A drone's speed controllers sit in plastic saddles on top of the 50 mm arm tubes, and two of these parts hold each saddle down from below. With the tube's axis as datum, the saddle has a pair of posts at each place, 31 mm either side. They end 1 mm above the axis and take 3.5 x 13 mm thread-forming screws driven from underneath. Saddle and controller together weigh under 1 kg, and lift reaches 3.6 g with steady rotor vibration. The grip must not mark the tube's anodised surface or work loose in wet, dirty use. With eight on each aircraft, 32,000 are needed a year.

The load is small: lift presses the saddle onto the tube with under 40 N, and the two straps only keep it from shifting or lifting off. So what counts is a grip that stays tight under vibration. I make a half ring that fits the tube, with a flat ear at each side. The ears end level with the tube's axis, 1 mm short of the saddle's posts. The screws therefore always pull the ring against the tube before anything else touches.

Glass-filled nylon is hard enough to hold that pull and won't scratch the anodising. The ring is 2.5 mm thick and about 16 mm wide. The ears are 4 mm thick, which leaves 8 mm of a 13 mm screw to bite in the post. Their 4 mm holes give the screws play.

An open half ring leaves a two-part mould without slides, which keeps a part needed 32,000 times a year cheap.

The part in build123d (millimetres):

```python
"""Saddle strap."""

import math
from build123d import *

X = Vector(1, 0, 0)
Z = Vector(0, 0, 1)
DRAFT = 1
TUBE_D = 50
STRAP_SCREW_Y = 31


def sin(angle):
    return math.sin(math.radians(angle))


def tan(angle):
    return math.tan(math.radians(angle))


def level(z):
    """The sketch plane (x, y) at a height."""
    return Plane.XY.offset(z)


def outline(points, plane):
    """A sketch through corners (u, v) or (u, v, radius)."""
    spots, ends = [Vector(*p[:2]) for p in points], []
    for k, (spot, point) in enumerate(zip(spots, points)):
        radius = point[2] if len(point) > 2 else 0
        back, on = (spots[k - 1] - spot).normalized(), (spots[(k + 1) % len(spots)] - spot).normalized()
        half = back.get_angle(on) / 2
        ends.append([spot + back * radius / tan(half), spot + (back + on).normalized() * (radius / sin(half) - radius), spot + on * radius / tan(half)] if radius > 0 else [spot])
    edges = []
    for here, there in zip(ends, ends[1:] + ends[:1]):
        if len(here) == 3:
            edges.append(Edge.make_three_point_arc(*here))
        if (there[0] - here[-1]).length > 1e-6:
            edges.append(Edge.make_line(here[-1], there[0]))
    return plane * Face(Wire(edges))


def oblong(u0, u1, v0, v1, radius=0):
    return [(u0, v0, radius), (u1, v0, radius), (u1, v1, radius), (u0, v1, radius)]


def centred(length, width, radius=0):
    return oblong(-length / 2, length / 2, -width / 2, width / 2, radius)


def pad(sketch, way, draft=0, mode=Mode.ADD):
    """Extrudes a sketch by a vector; with draft it narrows on the way."""
    extrude(sketch if sketch.normal_at().dot(way) > 0 else Face(sketch.mirror(Plane(sketch)).wrapped), way.length, dir=way.normalized(), taper=draft, mode=mode)


def trim(sketch, way, draft=0):
    pad(sketch, way, draft, Mode.INTERSECT)


def post(d, at, way, draft=0, mode=Mode.ADD):
    turned([(0, 0), (d / 2, 0), (d / 2 - way.length * tan(draft), way.length), (0, way.length)], at, way, mode)


def well(d, at, way, draft=0):
    post(d, at, way, draft, Mode.SUBTRACT)


def turned(points, at=(0, 0, 0), way=Z, mode=Mode.ADD):
    """Revolves corners (radius, height) about an axis."""
    way = way.normalized()
    out = Plane(at, z_dir=way).x_dir.rotate(Axis((0, 0, 0), way), 37)
    revolve(outline(points, Plane(at, x_dir=out, z_dir=out.cross(way))), Axis(at, way), mode=mode)


STRAP_EAR = 4

with BuildPart() as strap:
    post(TUBE_D + 5, (-10, 0, 0), X * 20)
    pad(outline(centred(20, 80), level(0)), -Z * STRAP_EAR)
    trim(outline(centred(16, 2 * STRAP_SCREW_Y + 10, 4), level(0)), -Z * 30, DRAFT)
    well(TUBE_D, (-10, 0, 0), X * 20)
    for s in (1, -1):
        well(4, (0, s * STRAP_SCREW_Y, 0), -Z * STRAP_EAR, DRAFT)

result = strap.part
```
